This pin is the pivot of the catch lever in a snap mouse trap, of which 500,000 are made a year with one pin each. Measured from the lever's middle plane, it passes through two plastic walls between 1.7 and 3.7 mm out on either side, with 1.98 mm holes, and through the 3 mm thick lever's 2.2 mm bore; the lever rocks through 19 degrees and pulls across the pin with 14 N, for weeks at a time and in damp places. It is pushed in from one side by hand and must then stay for good without pinching the walls onto the lever, and there is free space outside both walls.

A semi-tubular rivet goes in from one side and locks with one stroke of a press. It is cold headed from low-carbon steel, which is ductile enough to flare, and zinc plated against damp.

The 2 mm shank presses into the 1.98 mm holes, and the lever turns freely on it. With 14 N in the middle of a 5.4 mm span, the bending stress is about 14 × 5.4 / 4 / 0.785 = 24 MPa, so strength does not set the size.

The head is 4 mm across and 0.8 mm high. The shank is 10.2 mm long and stands 2.8 mm out of the second wall. The 1.3 mm bore is only 2.5 mm deep, so the steel is solid where it bears in the wall. The end flares to 3.4 mm, about 2 mm clear of the wall, and so cannot squeeze the walls together. The price is an end that sticks out.

CAD program (CadQuery, mm):

```python
"""Rivet, drawn as set, with its end already flared.

The underside of the head is at z = 0, which is 3.7 mm from the lever's middle plane; the shank points to -z.
"""

import cadquery as cq

EDGE_R = 0.5
RIVET_D = 2
RIVET_L = 10.2
RIVET_HEAD_D = 4
RIVET_HEAD_H = 0.8
RIVET_BORE_L = 2.5
RIVET_BORE, FLARE_D, FLARE_L, FLARE_LIP = 1.3, 3.4, 0.8, 0.25

floor, throat = RIVET_BORE_L - RIVET_L, FLARE_L - RIVET_L
rivet = (
    cq.Workplane("XZ")
    .polyline([
        (0, RIVET_HEAD_H), (0, floor), (RIVET_BORE / 2, floor), (RIVET_BORE / 2, throat),
        (FLARE_D / 2 - FLARE_LIP, -RIVET_L), (FLARE_D / 2, -RIVET_L), (FLARE_D / 2, FLARE_LIP - RIVET_L),
        (RIVET_D / 2, throat), (RIVET_D / 2, 0), (RIVET_HEAD_D / 2, 0), (RIVET_HEAD_D / 2, RIVET_HEAD_H),
    ])
    .close()
    .revolve(360, (0, 0, 0), (0, 1, 0))
    .faces(">Z").edges().fillet(EDGE_R)
)

result = rivet
```
